The upper half of a clamp that holds a welding torch by its grip is yours to design; the lower half exists. The welder opens it with gloves on, lays the torch in from above and closes it by hand.

The torch's axis is the datum. The grip is 36 mm in diameter and 32 mm long between its shoulders, of plastic. The lower half is 30 mm wide and ends 1.5 mm below the axis. On one side its tongue, 10 mm wide, stands up to 21 mm above the axis and is bored for a free-turning 6 mm hinge pin, 30 mm out and 13 mm up. On the other side, 33 mm out, it has an M6 thread for the closing screw, a wing screw 32 mm across. It bears through a sleeve 12 mm high, which lifts its wings above the cap, on an 18 mm washer and pulls with up to 500 N.

The torch and its cable weigh 2.5 kg. There is radiant heat and spatter. 300 a year.

I mill the cap from 6061: it bears the arc's heat, where plastic would soften, and its side view is one outline 30 mm wide, matching the lower half.

The bore is 36 mm, and the cap stops 1.5 mm above the axis. With the lower half's 1.5 mm that leaves a 3 mm gap, so the screw closes on the grip and not on metal.

Above the grip 6 mm of metal remains. If the grip touched only at the crown, 500 N × 33 mm over 30 × 6² / 6 = 180 mm³ gives 92 MPa, well below yield.

A 10.4 mm slot takes the tongue, between two 9.8 mm cheeks reamed 5.97 mm to grip the pin. The inner lip on that side is cut back so that the cap swings past the grip. On the screw's side the top drops to 11 mm, a flat seat for the washer, with a 7 mm hole.

The model, in build123d:

```python
"""Torch cap."""

from collections import namedtuple
from math import hypot, radians, tan
from build123d import *

DOWN = (0, 0, -1)
LEFT = (-1, 0, 0)
PITCH = {3: 0.5, 4: 0.7, 5: 0.8, 6: 1.0, 8: 1.25, 12: 1.5}  # ISO metric; M12 is the gland thread of EN 60423
DRILL_POINT = 140
DOWEL_FIT = 0.03
Bore = namedtuple("Bore", "kind at way d depth through sink seat", defaults=(False, 0, None))
JAW_W, JAW_SEAT, JAW_GAP, JAW_TOP, JAW_Y0, JAW_Y1, HINGE_YZ, TONGUE_W, JAW_SCREW_Y, JAW_LUG = 30, 36, 1.5, 24, -44, 39, (30, 13), 10, -33, 11
CAP_STEP = -20.5
HINGE_HOLE = Bore("ream", (JAW_W / 2, *HINGE_YZ), LEFT, 6 - DOWEL_FIT, JAW_W, True)
CAP_HOLES = [HINGE_HOLE, Bore("drill", (0, JAW_SCREW_Y, JAW_LUG), DOWN, 7, JAW_LUG - JAW_GAP, True)]


def outline(points, plane=Plane.XY):
    return Face(Wire.make_polygon([plane.from_local_coords(p) for p in points]))


def slab(x0, y0, x1, y1, r=0, plane=Plane.XY):
    face = outline([(x0, y0), (x1, y0), (x1, y1), (x0, y1)], plane)
    return face.fillet_2d(r, face.vertices()) if r else face


def discs(d, points=((0, 0),), plane=Plane.XY):
    return [Face(Wire.make_circle(d / 2, Plane(plane.from_local_coords(p), plane.x_dir, plane.z_dir))) for p in points]


def spin(points, plane=Plane.XY, mode=Mode.ADD):
    """Revolves (diameter, z) points about the plane's z axis."""
    points = [p for p, before in zip(points, [points[-1], *points]) if hypot(p[0] - before[0], p[1] - before[1]) > 1e-6]
    return revolve(outline([(d / 2, 0, z) for d, z in points], plane), Axis(plane.origin, plane.z_dir), mode=mode)


def drilled_depth(hole):
    """How deep the drill's full diameter goes: past a blind thread or reamed seat."""
    return hole.depth + (0 if hole.through else {"tap": 1.5 * PITCH.get(hole.d, 0) + 0.1, "ream": 0.6}.get(hole.kind, 0))


def drill_size(hole):
    """The stock drill, in steps of 0.05."""
    return round(20 * (hole.d - {"tap": PITCH.get(hole.d, 0), "ream": 0.2}.get(hole.kind, 0))) / 20


def bore_out(holes):
    cuts = []
    for h in holes:
        core, deep = drill_size(h), drilled_depth(h)
        mouth = [(h.seat[0], 0), h.seat, (h.d, h.seat[1])] if h.seat else [(h.sink, 0), (h.d, (h.sink - h.d) / 2)] if h.sink else [(h.d, 0)]
        point = core / 2 / tan(radians(DRILL_POINT / 2))
        floor = [(0, h.depth)] if h.through or h.kind in ("bore", "mill") else [(core, h.depth), (core, deep), (0, deep + point)]
        cuts.append(spin([(0, 0), *mouth, (h.d, h.depth), *floor], Plane(h.at, z_dir=h.way), Mode.PRIVATE))
    if cuts:
        add(cuts, mode=Mode.SUBTRACT)


def pierce(d, points=((0, 0),), plane=Plane.XY, depth=20):
    extrude(discs(d, points, plane), depth, both=True, mode=Mode.SUBTRACT)


CAP_SLOT = (-TONGUE_W / 2 - 0.2, HINGE_YZ[0] - 11, TONGUE_W / 2 + 0.2, JAW_Y1 + 12, 3.5)

heel = [(0, JAW_GAP), (13, 11), (22.5, JAW_GAP), (JAW_Y1 - 4, JAW_GAP), (JAW_Y1, JAW_GAP + 4)]  # cut back to swing past the grip and the lower half
side = [(JAW_Y0, JAW_GAP), *heel, (JAW_Y1, JAW_TOP - 7), (JAW_Y1 - 12, JAW_TOP), (CAP_STEP, JAW_TOP), (CAP_STEP, JAW_LUG), (JAW_Y0, JAW_LUG)]
with BuildPart() as cap:
    extrude(outline(side, Plane.YZ), JAW_W / 2, both=True)
    pierce(JAW_SEAT, plane=Plane.YZ)
    extrude(slab(*CAP_SLOT), JAW_TOP, mode=Mode.SUBTRACT)
    bore_out(CAP_HOLES)

result = cap.part
```
